Design the plate that carries the lens of a motorised view camera and is moved by six struts, which meet it in pairs at three swivels. The swivels turn in bushes of 11 mm diameter with a 14 mm flange on the strut side, spaced 120° apart on a radius of 73 mm. A lens plate with an M52x0.75 spigot 5.5 mm long and a 70 mm shoulder screws in by hand from the other side, a bellows frame needs three M3 fixings on a 61 mm circle on the strut side, a stalled pair of struts can push with 250 N, and 20 are made a year.

Flat faces matter most here, because lens and swivels take their direction from them. I start from 6 mm precision-milled 6061 plate and leave both faces as they come.

At 6 mm the lens plate's spigot ends inside the disc and cannot touch the bellows frame. It is also strong enough: 250 N at a swivel, 73 mm from the middle, bends the 113 mm of width left beside the bore to 250 × 73/(113 × 6²/6) = 27 MPa at most.

The outside is 165 mm, which leaves 4 mm of metal beyond each bush hole. These holes have a lead-in on the strut side, where the bushes are pressed in. The M52 thread is cut on the lathe after milling. The three M3 threads go right through, 3 mm clear of the big thread, and the lens plate's shoulder covers them from outside, so they let no light in.

The model, in FreeCAD:

```python
"""Lens disc."""

import FreeCAD as App
import Part
from FreeCAD import Vector
import math

LEAD_IN, EDGE = 0.3, 0.5
SMALL_D, SMALL_T = 165, 6
JOINT_R = 73
PAIR_ANGLES = (0, 120, 240)
LENS_BORE = 52
LENS_BELLOWS_PCD = 61
BELLOWS_SCREWS = 3
BUSH_D = 11


def polar(radius, angle, z=0):
    a = math.radians(angle)
    return Vector(radius * math.cos(a), radius * math.sin(a), z)


def small_disc():
    """The blank with its three bush holes; z = 0 is the face toward the struts."""
    disc = Part.makeCylinder(SMALL_D / 2, SMALL_T)
    rims = [e for e in disc.Edges if isinstance(e.Curve, Part.Circle)]
    disc = disc.makeChamfer(EDGE, rims)
    for angle in PAIR_ANGLES:
        p = polar(JOINT_R, angle)
        disc = disc.cut(Part.makeCylinder(BUSH_D / 2, SMALL_T, p))
        disc = disc.cut(Part.makeCone(BUSH_D / 2 + LEAD_IN, BUSH_D / 2, LEAD_IN, p))
    return disc


disc = small_disc()
disc = disc.cut(Part.makeCylinder(LENS_BORE / 2, SMALL_T))
disc = disc.cut(Part.makeCone(LENS_BORE / 2, LENS_BORE / 2 + EDGE, EDGE, Vector(0, 0, SMALL_T - EDGE)))
for i in range(BELLOWS_SCREWS):
    p = polar(LENS_BELLOWS_PCD / 2, i * 360 / BELLOWS_SCREWS)
    disc = disc.cut(Part.makeCylinder(3 / 2, SMALL_T, p))

result = disc
Part.show(result)
```
